In a manual draw bender, a hook holds the front end of the tube while it is drawn round a die. The hook is a ring, through which the tube is pushed, fixed to an upright boss that swings on a pin.

- The tube is 25.4 mm in diameter, of mild steel. It is threaded in by hand.
- The boss is a 28 mm round bar, 131.5 mm high. The ring stands upright beside it and is joined to it for good.
- In use the pin lies outside the bend and the ring points inward. The tube's centre must then be about 35 mm from the pin's axis.
- The space between wheel and upper platform reaches 74.6 mm below the tube's centre and 57.4 mm above it.
- Bending takes 350 N m, and the hook acts 50 mm from where the bend starts. The tube therefore presses toward the boss with 7.0 kN.
- It must resist wear and dents in daily use, in a dry workshop.
- Make 500 a year.

The tube pushes toward the pin, so the ring's straight side, next to the boss, does the work. It is 12 mm deep, with a round notch of the tube's own 12.7 mm radius cut 3.5 mm into it. That leaves 8.5 mm, backed by the boss, and puts the tube's centre 35.2 mm from the pin.

The notch is 17.5 mm across and the ring 20 mm thick, so the pressure is 7,000 / (17.5 x 20) = 20 N/mm². The curved notch spreads the load, where a flat would touch the tube along one line and could dent it.

The ring is laser-cut from 20 mm 42CrMo4 plate, welded warm to the boss and then hardened with it. Its flat back is 82 mm long. Against the 28 mm round boss it leaves a natural groove, about 4 mm deep, along each side for the weld.

The outside radius is 51 mm, which clears the platform by 6.4 mm. The rim is 14 mm wide, and the 55 x 74 mm opening lets the tube in easily.

The model, in build123d:

```python
"""Hook ring. Drawn flat: x runs outward from the hook pin, y up."""

from build123d import *

SLAB = 20
EDGE = 0.5
POST_H = 132
TUBE_D = 25.4
HOOK_BOSS = (28, POST_H - EDGE)
HOOK_CENTRE, HOOK_R, HOOK_EYE, HOOK_FLAT, HOOK_NOTCH = 44, 51, 37, 26, 3.5

with BuildPart() as ring:
    with BuildSketch():
        with Locations((HOOK_CENTRE, 0)):
            Circle(HOOK_R)
        split(bisect_by=Plane.YZ.offset(HOOK_BOSS[0] / 2))
    extrude(amount=SLAB)
    with BuildSketch() as eye:
        with Locations((HOOK_CENTRE, 0)):
            Circle(HOOK_EYE)
        split(bisect_by=Plane.YZ.offset(HOOK_FLAT))
        fillet(eye.vertices().group_by(Axis.X)[0], 4)
        with Locations((HOOK_FLAT - HOOK_NOTCH + TUBE_D / 2, 0)):
            Circle(TUBE_D / 2)
    extrude(amount=SLAB, mode=Mode.SUBTRACT)

result = ring.part
```
